A graphite wheel forms hot glass on our lathe. It hangs on an eye bolt, and your part joins that bolt to the swinging clamp which moves it.

The clamp has a split bore of 16 mm and is 16 mm long. Its centre is the datum. The eye must sit 236 mm out from there, and the user should be able to lengthen this reach by about 20 mm. The eye bolt is M10, 90 mm from the eye's centre to its tip, threaded to within 20 mm of the eye. It has to be turned so that the eye faces the right way, then locked with a nut.

At the eye the wheel pushes sideways with 20 N in use and 95 N if the drive stalls. The outer end gets warm. One per machine makes 20 a year.

The split clamp wants a round 16 mm bar, and a round bar can also slide and turn in it. So the arm is plain C45 bright bar, 200 mm long, with its drawn surface left as it is.

It runs from 30 mm behind the clamp's centre to 170 mm in front. The tail stands 22 mm out of the clamp, and that is the length by which the reach can grow with the clamp still fully filled.

Bending is greatest at the clamp's edge. In a stall it is 95 N × 228 mm = 21.7 N m, or 54 MPa in the solid bar.

The tip is tapped M10, 27 mm deep. With the eye at 236 mm, 24 mm of bolt is inside, so the eye can still be turned to face the right way. A flat end face gives the lock nut its seat. Both ends are chamfered.

The model, in build123d:

```python
"""Tool arm."""

from collections import namedtuple
from build123d import *

ARM_D = 16
ARM_BACK = 30
ARM_OUT = 170
PITCH = {3: 0.5, 4: 0.7, 5: 0.8, 6: 1, 8: 1.25, 10: 1.5, 12: 1.75}
RivetNut = namedtuple("RivetNut", "hole head length thread neck")
RIVET_NUT = {5: RivetNut(7, 9, 9.8, 5.5, 5.6), 6: RivetNut(9, 11, 11.2, 6.5, 7.2)}  # countersunk; not used on this arm
EDGE = 0.5
Z = Vector(0, 0, 1)
ON = (Align.CENTER, Align.CENTER, Align.MIN)


def aim(at, z_dir, x_dir=None):
    """A place whose z points along z_dir."""
    return Plane(origin=at, z_dir=z_dir, x_dir=x_dir).location


def half_section(points):
    """The (radius, z) outline of a round piece, to revolve."""
    with BuildSketch(Plane.XZ) as sketch:
        Polygon(*points, align=None)
    return sketch.sketch


def stepped(steps, start=0, edge=EDGE):
    """(radius, z) along steps of (diameter, length), with both ends chamfered; a bore takes a negative edge."""
    points, z = [], start
    for d, length in steps:
        points += [(d / 2, z), (d / 2, z + length)]
        z += length
    (r0, z0), (r1, z1) = points[0], points[-1]
    return [(r0 - edge, z0), (r0, z0 + abs(edge)), *points[1:-1], (r1, z1 - abs(edge)), (r1 - edge, z1)]


def contour(outside, inside=None):
    """The half section between an outside and a bore, or the axis."""
    return half_section([*outside, *(inside or [(0, outside[0][1]), (0, outside[-1][1])])[::-1]])


Drilled = namedtuple("Drilled", "at along d depth kind", defaults=["drill"])  # kinds: drill, ream, tap, fine tap, blind tap, blind ream, rivet nut


def drill(holes):
    """Cuts holes. Under a blind thread the core hole runs on three pitches."""
    for hole in holes:
        with Locations(aim(hole.at, hole.along)):
            Cylinder(hole.d / 2, hole.depth, align=ON, mode=Mode.SUBTRACT)
            if hole.kind == "blind tap":
                Cylinder((hole.d - PITCH[hole.d]) / 2, hole.depth + 3 * PITCH[hole.d], align=ON, mode=Mode.SUBTRACT)
            if hole.kind == "rivet nut":
                nut = RIVET_NUT[hole.d]
                Cylinder(nut.hole / 2, hole.depth, align=ON, mode=Mode.SUBTRACT)
                Cone(nut.head / 2, nut.hole / 2, (nut.head - nut.hole) / 2, align=ON, mode=Mode.SUBTRACT)
            if hole.kind == "blind ream":
                Cylinder(hole.d / 2 - 0.12, hole.depth + 2, align=ON, mode=Mode.SUBTRACT)


ARM_OUTSIDE = stepped([(ARM_D, ARM_BACK + ARM_OUT)], -ARM_BACK)
ARM_HOLES = [Drilled((0, 0, ARM_OUT), -Z, 10, 27, "blind tap")]

with BuildPart() as arm:
    revolve(contour(ARM_OUTSIDE), Axis.Z)
    drill(ARM_HOLES)

result = arm.part
```
